- One sheet of the core that carries a servo rotor's magnets and closes their flux. Datum: the shaft's axis, with its groove at 0°.
- Shaft: 36 mm, with a groove 5 mm wide and 2.3 mm deep.
- Magnets: two rows of ten arcs, each row on half of the 112 mm core. They sit at 32.03 mm radius, are 1.4 mm thick at their edges and leave 1.6 mm between neighbours.
- The second row must stand 3° round from the first, to cancel cogging.
- The stator around it is built of sheets too, to the same length, with a 74 mm bore.
- 30 N m peak, 2,000 rpm.
- 2,240,000 pieces a year.

Punching the stator's bore leaves a disc of 74 mm for every sheet. This lamination is 66 mm over its ribs, so it comes out of that disc in one stroke and needs no strip of its own. That fixes the steel as the stator's, 0.5 mm M400-50A.

Ten ribs, 1.4 mm wide and 1 mm high, stand between the magnets and locate them for gluing. They stay below the magnets' 1.4 mm edges.

The bore is 36.06 mm, a sliding fit with room for adhesive. A tab 4.9 mm wide reaches 2 mm into the shaft's groove. It stands 1.5 degrees off a pole's middle. Turned over, the same sheet puts its poles 1.5 degrees off the other way, which gives the 3 degrees between the rows from one die. The tabs are lightly loaded: 30 N m at 17 mm is 1,760 N, or 8 N for each sheet.

The part in OpenSCAD (millimetres):

```openscad
// Rotor lamination.

$fn = 192;

POLES = 10;
SHEET = 0.5;
ROTOR_SEAT_D = 36;
ROTOR_PLAY = 0.06;
CORE_R = 32;
SKEW = 3;  // between the two rows of magnets
TAB_W = 5;
TAB_H = 2;
TAB_PLAY = 0.1;
STOP_W = 1.4;  // the ribs between the magnets
STOP_H = 1;
POLE = 360 / POLES;
STOPS = [for (k = [0 : POLES - 1]) SKEW / 2 + POLE / 2 + k * POLE];  // the tab lies on +X, half the skew off a pole

module rounded_rectangle(w, h, r) {
    offset(r = r)
        square([w - 2 * r, h - 2 * r], center = true);
}

module lamination() {
    linear_extrude(height = SHEET) {
        difference() {
            union() {
                circle(r = CORE_R);
                for (a = STOPS)
                    rotate(a)
                        translate([CORE_R, 0])
                            rounded_rectangle(2 * STOP_H, STOP_W, 0.3);
            }
            circle(d = ROTOR_SEAT_D + ROTOR_PLAY);
        }
        translate([ROTOR_SEAT_D / 2, 0])
            rounded_rectangle(2 * TAB_H, TAB_W - TAB_PLAY, 0.3);
    }
}

lamination();
```
